This part closes the rear of a small servo motor, carries its rear bearing and holds its brake. Distances run backward from the housing's rear face.

- Housing: 40 mm square, its corners rounded to a diameter of 53 mm, bore 37 H7, four M3 threads on a 46 mm circle.
- Bearing 6 x 13 x 5, from 2.5 mm inside the face to 2.5 mm behind it. Its outer ring must be free to slide.
- Behind the bearing, a wave washer 12.6 mm across works at 0.8 mm height and pushes with 15 N.
- Brake: 36 mm across, mounting face at 4.5 mm, three M2.5 screws on a 30 mm circle, 0.35 N m. It must be centred on the shaft.
- The 5 mm shaft passes through.
- Up to 6,500 rpm.
- Three motors in each robot, 900 a year.

What matters here is that bearing, housing and brake share one axis. I turn the part from 6061-T6 and cut the housing spigot and the bearing seat in one chucking, so that no re-clamping error comes between them.

The spigot is 36.97 mm across and 2.5 long, a close slip fit in the 37 mm bore. The bearing seat is 13 H7, which lets the outer ring slide under the washer's push. At its end a lip 1.2 mm thick, with a 10 mm bore, backs the washer and clears the shaft.

On the rear a rim 2 mm high, with a 36 mm bore, centres the brake, so its screws only have to clamp. The three M2.5 threads run through 7 mm of metal, because plate and spigot add up there. The plate itself is 4.5 mm thick, which puts the brake where the shaft expects it.

The outside is milled to the housing's 40 mm square, with four 3.4 mm holes in the corners.

The part in FreeCAD (millimetres):

```python
"""Small end shield. z = 0 is the motor's front flange: the housing's rear face lies at z = -36, and backward is -z."""

import math
import FreeCAD as App
import Part
from FreeCAD import Vector

SLIP = 0.03  # play of a spigot or a bonded seat
CLEAR = {2: 2.4, 2.5: 2.9, 3: 3.4, 4: 4.5, 5: 5.5, 6: 6.6, 10: 11}
BRAKE_RIM = 1.5
SHIELD_SPIGOT = 2.5
SHIELD_LIP = 1.2
BRAKE_CLOCK = -15  # of the brake's and the encoder's screws
PILOT = 2
WIDE = 600

side = 40
corner = 53
pcd = 46
screw = 3
stator = 37
stack = 20
winding = 3
front_width = 5
rear_od = 13
rear_width = 5
preload_t = 0.2  # a wave washer behind the rear bearing, fitted four thicknesses high
brake_d = 36
brake_pcd = 30
brake_screw = 2.5

stack_top = -front_width - 1 - winding
room_end = stack_top - stack - winding - 1.5
housing_end = room_end - SHIELD_SPIGOT
rear_seat = room_end - rear_width - 4 * preload_t
back = rear_seat - SHIELD_LIP
lip = rear_od - 3  # the bore of a shoulder that backs the outer ring only, here through the wave washer


def polar(r, angle):
    return r * math.cos(math.radians(angle)), r * math.sin(math.radians(angle))


def bolt_circle(pcd, count, start=0):
    return [polar(pcd / 2, start + 360 * k / count) for k in range(count)]


def revolved(outline):
    """A solid about z from points (r, z)."""
    points = [Vector(r, 0, z) for r, z in outline]
    face = Part.Face(Part.makePolygon(points + points[:1]))
    return face.revolve(Vector(0, 0, 0), Vector(0, 0, 1), 360)


def stepped(start, outside, inside, edge):
    """The outline of a turned piece from steps (diameter, z at which it ends), with its outer corners chamfered."""
    def run(steps):
        points, z = [], start
        for d, end in steps:
            points += [Vector(d / 2, z, 0), Vector(d / 2, end, 0)]
            z = end
        return points

    corners, outline = run(outside) + run(inside)[::-1], []
    for before, p, after in zip(corners[-1:] + corners[:-1], corners, corners[1:] + corners[:1]):
        come, go = p - before, after - p
        short = min(come.Length, go.Length)
        if come.cross(go).z < 0:
            outline.append((p.x, p.y))
            continue
        size = edge if short > 1.4 else min(edge, 0.3)
        come.normalize()
        go.normalize()
        outline += [(q.x, q.y) for q in (p - come * size, p + go * size)]
    return outline


outline = stepped(back - PILOT,
                  [(brake_d + 2 * BRAKE_RIM, back), (corner, housing_end), (stator - SLIP, room_end)],
                  [(brake_d, back), (lip, rear_seat), (rear_od, room_end)], 0.4)
piece = revolved(outline)
piece = piece.common(Part.makeBox(side, side, WIDE, Vector(-side / 2, -side / 2, -WIDE / 2)))

through = room_end - back + 1.5
holes = [Part.makeCylinder(CLEAR[screw] / 2, through, Vector(x, y, back))
         for x, y in bolt_circle(pcd, 4, 45)]
holes += [Part.makeCylinder(brake_screw / 2, through, Vector(x, y, back))
          for x, y in bolt_circle(brake_pcd, 3, BRAKE_CLOCK)]

result = piece.cut(holes)
Part.show(result)
```
